- Keeps sixteen cables and hoses, lying still in a robot's base, off the reducer that turns above them.
- Datum: the robot's turning axis at x = y = 0, floor at z = 0.
- Lines: side by side over a width of 142, centred at z = 20, the thickest Ø12. They run inward along x and begin to bend upward at about x = 48.
- Turning carrier: Ø324, underside at z = 35.
- Fixing: the cast roof at z = 31 has two M4 threads at x = 194, y = ±76. A strain relief bar, 18 × 164, is screwed up against the same place.
- Duct walls: 168 apart at the floor, each leaning in by 2°.
- Load: its own weight and a stray cable's push, about 10 N.
- Water may drip on it.
- Needed: 300 a year.

There are 9 mm between the top of the thickest line (z = 26) and the turning carrier, so a thin flat plate is enough. I use 2 mm mild steel, laser-cut and zinc plated against dripping water. It lies from z = 29 to 31, which leaves 3 mm to the lines at the clamp and 4 mm to the carrier.

The strain relief bar clamps it to the roof through two 4.5 mm holes, so it needs no screws of its own. It is 164 mm wide at the clamp, about 1 mm clear of each duct wall at that height. It narrows to 88 mm at x = 54, where the lines gather and start to rise.

The corners are rounded and the edges tumbled, because cable jackets lie close to them.

CAD program (build123d, mm):

```python
"""Cable guard. x = 0 is the line through its two holes, at x = 194 in the robot; z = 0 is the face against the roof, at z = 31 there, and z points down."""

import math
from functools import cache
from typing import NamedTuple
from build123d import *

PITCH = {3: 0.5, 4: 0.7, 5: 0.8, 6: 1, 8: 1.25, 10: 1.5, 12: 1.75, 16: 2, 20: 2.5}
CLEAR = {3: 3.4, 4: 4.5, 5: 5.5, 6: 6.6, 8: 9, 10: 11, 12: 13.5, 16: 17.5, 20: 22}
GASKET = 1.5
PANEL, BRACKET = 4, 6                   # sheet that is tapped M3 and M4, and M6


class Holes(NamedTuple):
    """Holes of one size; each place has its z pointing out of the work."""
    places: list
    d: float
    depth: float
    kind: str = "drill"     # drill, tap, ream or sink (for an ISO 10642 head)
    fine: float = 0         # pitch of a fine thread

    @property
    def pitch(self):
        return self.fine or PITCH[self.d]


class Motor(NamedTuple):
    """AC servo with brake and encoder; z = 0 is the flange face, the shaft points to -z, the sockets to +x."""
    square: float
    flange: float
    corner: float
    body: float
    notch: float
    stator: float
    brake: float
    encoder: tuple      # diameter, top, reach of its socket
    pilot: float
    pcd: float
    screw: int
    shaft: tuple        # diameter, length
    key: tuple          # ISO 773: width, height above the shaft


class Reducer(NamedTuple):
    """Two-stage cycloidal unit; z = 0 is the seat of the case's flange, the carrier's face looks to +z."""
    flange: tuple       # diameter, height
    spigot: tuple       # diameter, length
    neck: tuple         # diameter, top
    carrier: tuple      # diameter, top
    race: float         # section of the main bearings
    case_screws: tuple  # count, size, pitch circle
    carrier_screws: tuple   # angles, size, pitch circle
    input: float        # diameter of the input gear or sleeve
    dowel: tuple        # in the carrier's face: angle, pitch circle
    ways: tuple = ()    # three openings that let grease through the carrier: diameter, pitch circle


WRIST_MOTOR = Motor(100, 10, 134, 100, 16, 146, 170, (84, 198, 46), 95, 115, 8, (19, 45), (6, 2.5))
WAIST = Reducer((424, 20), (360, 54), (356, 32), (324, 40), 7, (16, 12, 392),
                ((0, 22.5, 45, 67.5, 90, 140, 162.5, 185, 207.5, 230, 310, 335), 16, 284), 120, (347.5, 284))
BELT_CENTRES = 246.4                    # for a belt of 760
BOX_X = 378
BOX_TOP = 106
BOX_WALL = 12
COVER_SEAT, DUCT = 12, (168, 31)        # bottom cover's seat; width and roof of the cable duct
BOTTOM_SHEET, FOAM = 3, (5, 3.25)       # that cover, and its closed-cell gasket as cut and as squeezed against the cast seat
BOTTOM_DRAINS = (10, 8, 320)            # in that cover, for water that comes down the A1 tube: diameter, count, pitch circle
WINDOW = (200, 28, 86)                  # behind the connector plate: width, sill, top
HATCH, HATCH_RIM = (92, 80), 11         # over the back-up cells, on top of the box
WAIST_TUBE = 80                         # guards the harness in the A1 reducer
BULKHEAD = (112, 76, 96)
OVAL_X, OVAL, OVAL_FACE = 848, (176, 94), -92
FAR_OVAL = (430, 106)
NEAR_FACE = -95
CHEEK = [(0, 0, 102), (-258, 0, 85)]
PLATE_X, WRIST_PLATE, PLATE_PAD = -268, (54, 116), 1.5      # the plate lies on a milled pad
COVER_RIM = 13
HAND_HOLE, HAND_RIM = (84, 104), 12     # cover on top of the neck, over the A5 motor's plugs
SLEEVE, WRIST_SLEEVE, HOSE = 44, 30, 6                      # its grey sleeves, and the gripper's air hoses
LINES = {"A4 power": (9, 17.5, 270), "A5 power": (9, 17.5, 237), "A6 power": (9, 17.5, 303), "A1 power": (12, 7, 270), "A2 power": (12, 7, 150), "A3 power": (12, 7, 30),
         "earth": (4, 17.5, 207), "A1 encoder": (7, 17.5, 333), "A2 encoder": (7, 17.5, 181), "A3 encoder": (7, 17.5, 359), "A4 encoder": (6, 17.5, 155),
         "A5 encoder": (6, 17.5, 25), "A6 encoder": (6, 17.5, 129), "gripper": (6, 17.5, 51), "air in": (HOSE, 17.5, 103), "air back": (HOSE, 17.5, 77)}
TRUNK_CLAMP = 194
LINE_GAP = 1.2
TRUNK_BAR = 18                                              # that clamp's width along the lines
TRUNK_SEAL, SEAL_GRIP = (DUCT[0] + 4, 14, 10), 1            # the foam on its back, as cut: length, height, thickness; its notches are so much smaller than the lines


def sin(a):
    return math.sin(math.radians(a))


def cos(a):
    return math.cos(math.radians(a))


def facing(way, x=0, y=0, z=0, x_dir=None):
    """A plane through a point that looks along an axis: "+X", "-Y" and so on."""
    z_dir = [(1 if way[0] == "+" else -1) * (way[1] == a) for a in "XYZ"]
    return Plane((x, y, z), x_dir=x_dir or ((0, 1, 0) if way[1] == "X" else (1, 0, 0)), z_dir=z_dir)


def polar(plane, pcd, angles):
    return [plane.location * Rot(0, 0, a) * Pos(pcd / 2, 0, 0) for a in angles]


def ring(plane, count, pcd):
    return polar(plane, pcd, [360 * (k + 0.5) / count for k in range(count)])


def spots(plane, points):
    return [plane.location * Pos(*p) for p in points]


def corners(plane, a, b):
    return spots(plane, [(i * a / 2, j * b / 2) for i in (-1, 1) for j in (-1, 1)])


def local(plane, places):
    return [tuple(plane.to_local_coords(p.position))[:2] for p in places]


def motor_places(m, plane):
    return ring(plane, 4, m.pcd)


def profile(points, plane=Plane.XY):
    """A face through (u, v) corners; a third number rounds that corner."""
    area = sum(a[0] * b[1] - a[1] * b[0] for a, b in zip(points, [*points[1:], points[0]]))
    face = Face(Wire.make_polygon([p[:2] for p in points][::1 if area > 0 else -1]))
    for u, v, *radius in points:
        if radius:
            face = face.fillet_2d(radius[0], [min(face.vertices(), key=lambda c: math.hypot(c.X - u, c.Y - v))])
    return plane * face


def contour(circles, plane=Plane.XY, inset=0):
    """A face bounded by arcs of (u, v, radius) and their tangents, anticlockwise; a negative radius is hollow."""
    circles = [(Vector(u, v), r - inset) for u, v, r in circles]
    pairs = list(zip(circles, circles[1:] + circles[:1]))
    normals = [math.degrees(math.atan2((b - a).Y, (b - a).X) - math.acos((ra - rb) / (b - a).length)) for (a, ra), (b, rb) in pairs]
    edges = []
    for k, ((a, ra), (b, rb)) in enumerate(pairs):
        start, end = normals[k - 1], normals[k]
        turn = (end - start) % 360 - (360 if ra < 0 else 0)
        edges.append(Edge.make_three_point_arc(*(a + Vector(cos(t), sin(t)) * ra for t in (start, start + turn / 2, end))))
        edges.append(Edge.make_line(a + Vector(cos(end), sin(end)) * ra, b + Vector(cos(end), sin(end)) * rb))
    return plane * Face(Wire(edges))


def oblong(a, b, r, plane=Plane.XY):
    return profile([(-a / 2, -b / 2, r), (a / 2, -b / 2, r), (a / 2, b / 2, r), (-a / 2, b / 2, r)], plane)


def opening(cover, rim, plane=Plane.XY):
    """The window under an oblong cover."""
    return oblong(cover[0] - 2 * rim, cover[1] - 2 * rim, 4, plane)


def stadium(length, width, plane=Plane.XY):
    return contour([((width - length) / 2, 0, width / 2), ((length - width) / 2, 0, width / 2)], plane)


def disc(d, plane=Plane.XY):
    return Face(Wire.make_circle(d / 2, plane))


def turned(points, plane=Plane.XY):
    """The solid that a profile of (radius, z) sweeps about the plane's normal."""
    return plane * Solid.revolve(profile(points, Plane.XZ), 360, Axis.Z)


def hole_shape(h):
    """What the drill, and the tap or countersink after it, leave."""
    r, depth, mouth = h.d / 2, h.depth, [(h.d / 2, 0)]
    if h.kind == "tap":
        r, depth = (h.d - h.pitch) / 2, h.depth + 3 * h.pitch
        mouth += [(h.d / 2, -h.depth), (r, -h.depth)]
    if h.kind == "sink":
        r = CLEAR[h.d] / 2
        mouth = [(1.12 * h.d, 0), (r, r - 1.12 * h.d)]
    return turned([(0, 0), *mouth, (r, -depth), (0, -depth - 0.6 * r)])


def drill(*sets):
    for h in sets:
        shape = hole_shape(h)
        add([shape.moved(p) for p in h.places], mode=Mode.SUBTRACT)


REAR_PLANE = facing("+X", BOX_X, 0, (WINDOW[1] + WINDOW[2]) / 2)
BOTTOM_COVER = [(0, 0, 226), (BOX_X - 28, -100, 22), (BOX_X - 28, 100, 22)]
BASE_ROOMS = [(180, DUCT[0], 10, 240, DUCT[1]), (90, WINDOW[0] + 6, 12, BOX_X - BOX_WALL - 50, BOX_TOP - BOX_WALL - 4), (76, DUCT[0] + 6, 12, 252, 68)]
BOTTOM_SCREWS = [*polar(facing("-Z", z=COVER_SEAT), 428, range(60, 301, 48)), *spots(facing("-Z", z=COVER_SEAT), [(x, way * y) for x, y in ((240, 98), (BOX_X - 34, 111)) for way in (-1, 1)])]
REAR_SCREWS = spots(REAR_PLANE, [(u, v) for u in (-110, 0, 110) for v in (-38, 38)])
HATCH_PLANE = facing("+Z", 335, 58, BOX_TOP + 2, (0, 1, 0))
HATCH_SCREWS = corners(HATCH_PLANE, HATCH[0] - 12, HATCH[1] - 12)
CLAMP_SCREWS = [(0, -76), (0, 76)]
MARK_POINTS = [(-8, 0), (10, 0)]


def saddle_places(d, plane):
    return spots(plane, [(-d / 2 - 10, 0), (d / 2 + 10, 0)])


BRACKET_SCREWS = [[(30, -32), (26, -62)], [(86, 4), (60, 2)]]
OVAL_PLANE = facing("-Y", OVAL_X, OVAL_FACE)
FAR_OVAL_PLANE = facing("+Y", *FAR_OVAL)
OVALS = (OVAL_PLANE, FAR_OVAL_PLANE)
OVAL_SCREWS = [q for plane in OVALS for q in corners(plane, OVAL[0] - OVAL[1], OVAL[1] - 16)]
COVER_POINTS = [(94, 0), (13, -93), (13, 93), (-124, -86), (-124, 86), (-258, -77), (-258, 77), (-335, 0)]
MOTOR_PLATE_POINTS = [(-308, -26), (-308, 26), (-180, -16), (-180, 16)]     # the last two lie between the belt's spans
PLATE_PLANE = facing("-Y", PLATE_X, NEAR_FACE - PLATE_PAD)
PLATE_SCREWS = corners(PLATE_PLANE, WRIST_PLATE[0] - 12, WRIST_PLATE[1] - 12)
PLATE_CLAMP = Plane(PLATE_PLANE.location * Pos(42, 0) * Rot(0, 0, 90))
HAND_PLANE = facing("-Z", -328, 0, -78.5)
HAND_SCREWS = corners(HAND_PLANE, HAND_HOLE[0] - HAND_RIM, HAND_HOLE[1] - HAND_RIM)


def plate_outline(plane=Plane.XY):
    """The wrist's connector plate, with a tab for the harness clamp."""
    a, b = WRIST_PLATE[0] / 2, WRIST_PLATE[1] / 2
    return profile([(-a, -b, 3), (a, -b, 3), (a, -32, 2), (a + 24, -32, 3), (a + 24, 32, 3), (a, 32, 2), (a, b, 3), (-a, b, 3)], plane)


HEAD_PAD_SCREWS = [(-10, 0), (10, 0)]


class Plate(NamedTuple):
    """A flat piece: its outline with its windows, and the holes that are drilled or tapped afterwards."""
    face: Face
    thick: float
    holes: list = []


def pierced(face, d, points):
    return face - [disc(d, Plane((u, v, 0))) for u, v in points]


def tapped(thick, size, points, fine=0):
    return Holes(spots(Plane.XY.offset(thick), points), size, thick + 2 * PITCH[size], "tap", fine)


AIR_THREAD = (10, 1)
BOARD_POINTS = [(u, v) for u in (-28, 28) for v in (-22, 22)]
USER_SOCKET, AIR_PORTS = (0, 30), [(-9, -32), (9, -32)]     # on the wrist's plate
GROMMET = 24
HEAD_CLAMP = (-42, -6)
OVAL_SHEET = 3
GUARD_PLATE = 2
REAR_PLATE = (236, 90, 6)       # the base's connector plate: width, height, corner


@cache
def plates():
    bottom = pierced(contour(BOTTOM_COVER, inset=2), CLEAR[5], local(facing("-Z", z=COVER_SEAT), BOTTOM_SCREWS))
    rear = pierced(oblong(*REAR_PLATE), CLEAR[5], local(REAR_PLANE, REAR_SCREWS))
    oval = pierced(stadium(*OVAL), CLEAR[5], local(OVAL_PLANE, OVAL_SCREWS[:4]))
    hatch = pierced(oblong(*HATCH, 6), CLEAR[4], local(HATCH_PLANE, HATCH_SCREWS))
    hand = pierced(oblong(*HAND_HOLE, 6), CLEAR[4], local(HAND_PLANE, HAND_SCREWS))
    half, reach = DUCT[0] / 2 - 2, WAIST_TUBE / 2 + 14 - TRUNK_CLAMP
    end, high = TRUNK_SEAL[0] / 2, TRUNK_SEAL[1]
    strip = profile([(-end, 0), (end, 0), (end, high, 3), (-end, high, 3)])
    wrist = pierced(plate_outline(), CLEAR[4], local(PLATE_PLANE, PLATE_SCREWS + saddle_places(WRIST_SLEEVE, PLATE_CLAMP)))
    feet, (u, v) = local(Plane.XY, saddle_places(SLEEVE, Plane.XY)), HEAD_CLAMP
    head_feet = [(u, v + w) for w, _ in local(Plane.XY, saddle_places(WRIST_SLEEVE, Plane.XY))]
    lower, upper = BRACKET_SCREWS
    x = -BELT_CENTRES
    motor = contour([(-308, -26, 10), (x - 41, -41, 11), (x, 0, 61), (-180, -26, 14), (-180, 26, 14), (x, 0, 61), (x - 41, 41, 11), (-308, 26, 10)])
    return {
        "bottom_cover": Plate(pierced(bottom, BOTTOM_DRAINS[0], local(Plane.XY, ring(Plane.XY, *BOTTOM_DRAINS[1:]))), BOTTOM_SHEET),
        "bottom_gasket": Plate(bottom - [disc(WAIST.spigot[0] + 12), *(oblong(*size, facing("+Z", x)) for *size, x, _ in BASE_ROOMS)], FOAM[0]),
        "battery_hatch": Plate(hatch, PANEL, [tapped(PANEL, 3, BOARD_POINTS)]),
        "hatch_gasket": Plate(hatch - opening(HATCH, HATCH_RIM), GASKET),
        # Between the harness and the turning A1 carrier
        "cable_guard": Plate(pierced(profile([(TRUNK_BAR / 2, -half, 4), (TRUNK_BAR / 2, half, 4), (-50, half, 20), (reach, 44, 12), (reach, -44, 12), (-50, -half, 20)]), CLEAR[4], CLAMP_SCREWS), GUARD_PLATE),
        # One above the lines and one below, stuck to the trunk clamp's halves. They shut the connector box off from the drained room under A1
        "trunk_seal": Plate((strip - [disc(d - SEAL_GRIP, facing("+Z", lane(name))) for name, (d, *_) in LINES.items()]).face(), TRUNK_SEAL[2]),
        "hand_cover": Plate(hand, OVAL_SHEET),
        "hand_gasket": Plate(hand - opening(HAND_HOLE, HAND_RIM), GASKET),
        "connector_gasket": Plate(rear - oblong(WINDOW[0], WINDOW[2] - WINDOW[1], 4), GASKET),
        "zero_mark": Plate(pierced(profile([(-20, -17, 2), (20, -17, 2), (20, 17, 2), (-20, 17, 2), (-20, 3), (-16, 0), (-20, -3)]), CLEAR[5], MARK_POINTS), 4),
        "lower_bracket": Plate(pierced(contour([(*feet[0], 12), (*lower[1], 11), (*feet[1], 12)]), CLEAR[6], lower), BRACKET, [tapped(BRACKET, 6, feet)]),
        "upper_bracket": Plate(pierced(contour([(*feet[0], 12), (feet[1][0], 0, 20), (*upper[0], 10), (feet[1][0], 0, 20)]), CLEAR[6], upper), BRACKET, [tapped(BRACKET, 6, feet)]),
        "elbow_gasket": Plate(pierced(disc(BULKHEAD[0]) - disc(BULKHEAD[1]), CLEAR[5], local(Plane.XY, ring(Plane.XY, 4, BULKHEAD[2]))), GASKET),
        "oval_cover": Plate(oval, OVAL_SHEET),
        "oval_gasket": Plate(oval - stadium(OVAL[0] - 32, OVAL[1] - 32), GASKET),
        "motor_plate": Plate(motor - disc(WRIST_MOTOR.pilot + 0.3, Plane((x, 0, 0))) - [stadium(10, CLEAR[6], Plane((*q, 0))) for q in MOTOR_PLATE_POINTS], 8,
                             [tapped(8, 8, local(Plane.XY, motor_places(WRIST_MOTOR, Plane((x, 0, 0)))))]),
        "belt_gasket": Plate(pierced(contour(CHEEK, inset=1.5) - contour(CHEEK, inset=COVER_RIM + 4), CLEAR[5], COVER_POINTS), GASKET),
        "wrist_plate": Plate(pierced(pierced(wrist, 20, [USER_SOCKET]), GROMMET, [(0, 0)]), PANEL, [tapped(PANEL, AIR_THREAD[0], AIR_PORTS, AIR_THREAD[1])]),
        "wrist_gasket": Plate(wrist - oblong(WRIST_PLATE[0] - 20, WRIST_PLATE[1] - 24, 8), GASKET),
        "head_bracket": Plate(pierced(profile([(20, -12, 3), (20, 12, 3), (u + 12, 12, 2), (u + 12, v + 33, 3), (u - 14, v + 33, 3), (u - 14, v - 33, 3), (u + 12, v - 33, 3), (u + 12, -12, 2)]),
                                      CLEAR[5], HEAD_PAD_SCREWS), 4, [tapped(4, 4, head_feet)]),
    }


def lane(name):
    """The y at which a line passes the trunk clamp."""
    widths = [d + LINE_GAP for d, *_ in LINES.values()]
    k = list(LINES).index(name)
    return sum(widths[:k]) + (widths[k] - sum(widths)) / 2


name = "cable_guard"

face, thick, holes = plates()[name]
with BuildPart() as p:
    extrude(face, thick, (0, 0, 1))
    drill(*holes)

result = p.part
```
